The links of a robot's arm turn on 25 mm pins. I need the bearing housing that is welded across a link's two side plates, one design for five joints, 1,500 a year.

It holds two bronze bushes, 30 mm outside and 25 mm long, pressed in from the ends, and an M6 grease nipple that feeds them both. It turns inside a fork whose walls are at least 99.6 mm apart. The link's side plates are 6 to 8 mm thick, 61 to 88 mm over their outer faces, and their rounded ends reach at least 27 mm from the pin's axis.

When the turret swings, up to 1.4 kN m tries to twist the link sideways on its pin. Dust and shocks are constant.

The sideways twist decides the length. At 98 mm the boss fills the fork with 0.8 mm to spare on each side, and the bushes' middles are 73 mm apart. The 1.4 kN m then becomes about 19 kN on each bush. In a housing only as wide as the narrowest link, 61 mm, they would be 36 mm apart and take twice that.

It is turned from S355 tube, which welds well to the side plates. The outside is 46 mm, so 8 mm of wall remain round the bushes, and the side plates keep at least 4 mm round their holes. The 30 mm bore runs straight through. Welding distorts it, so it is fine-bored afterwards.

The nipple's thread enters at mid-length. The 48 mm between the bushes is the grease store, and feeds both from one nipple. All end edges are chamfered 0.5 mm to lead the bushes in.

The model, in CadQuery:

```python
"""Arm boss."""

import cadquery as cq

BUSH_SEAT = 30
BOSS_D = 46
BOSS_WIDTH = 98
NIPPLE_THREAD = 6


def sleeve(outer, inner, z0, z1, edge=0.5):
    """A chamfered tube."""
    return (
        cq.Workplane("XY", origin=(0, 0, z0))
        .circle(outer / 2)
        .circle(inner / 2)
        .extrude(z1 - z0)
        .faces("<Z or >Z")
        .edges()
        .chamfer(edge)
    )


def boss(width):
    """About z; the grease nipple, toward +x, feeds the room between its two bushes."""
    nipple = cq.Workplane("YZ", origin=(BOSS_D / 2, 0, 0)).circle(NIPPLE_THREAD / 2).extrude(-12)
    return sleeve(BOSS_D, BUSH_SEAT, -width / 2, width / 2).cut(nipple)


def make_arm_boss():
    return boss(BOSS_WIDTH)


result = make_arm_boss()
```
